- Takes the end play out of a worm's two ball bearings in a prosthetic thumb drive, and then stays put.
- Datum: the outer face of the larger bearing, z = 0; the way out is +z.
- Housing: aluminium, with an M12 × 0.5 internal thread from just below the datum to its end face at z 2.2.
- A motor's flat face may lie 0.1 mm beyond that end face.
- Bearing: outer ring 11 mm across. The inner ring, 6.5 mm across, turns and must not be touched.
- A 3 mm motor shaft and a 4 mm boss pass through the middle.
- Thrust: up to 212 N.
- It is set by feel on the bench, with a tool from the +z side.
- 400 a year.

There are only 2.2 mm between the bearing and the housing's end, and a motor may sit right behind. A nut with a head would not fit there, so the whole nut is a threaded ring 2.2 mm thick, flush with the housing.

The opening is a hexagon, 8 mm across flats, broached right through. It takes an ordinary key, clears the 6.5 mm inner ring by 0.75 mm a side, and lets the motor's shaft and boss pass. The nut therefore touches only the outer ring.

The fine thread has about four turns in that height. It shares 212 N easily, and half a millimetre a turn allows the play to be set closely. At the hexagon's corners about 1 mm of metal remains under the thread.

I turn it from stainless 303 bar with the bearing face outward, so thread and face are cut in one chucking and the face runs square. Thread lock keeps the setting.

CAD program (CadQuery, mm):

```python
"""Ring nut. It bears on the large bearing's outer ring; run in until the worm has no end play, and held by thread lock."""

import math
import cadquery as cq

NUT_THREAD = (12, 0.5)
NUT_T = 2.2
NUT_KEY = 8

r = NUT_THREAD[0] / 2
nut = (
    cq.Workplane("XY")
    .circle(r)
    .extrude(NUT_T)
    .faces("<Z")
    .edges()
    .chamfer(0.4)
    .faces(">Z")
    .workplane()
    .polygon(6, 2 * NUT_KEY / math.sqrt(3))
    .cutThruAll()
)

result = nut
```
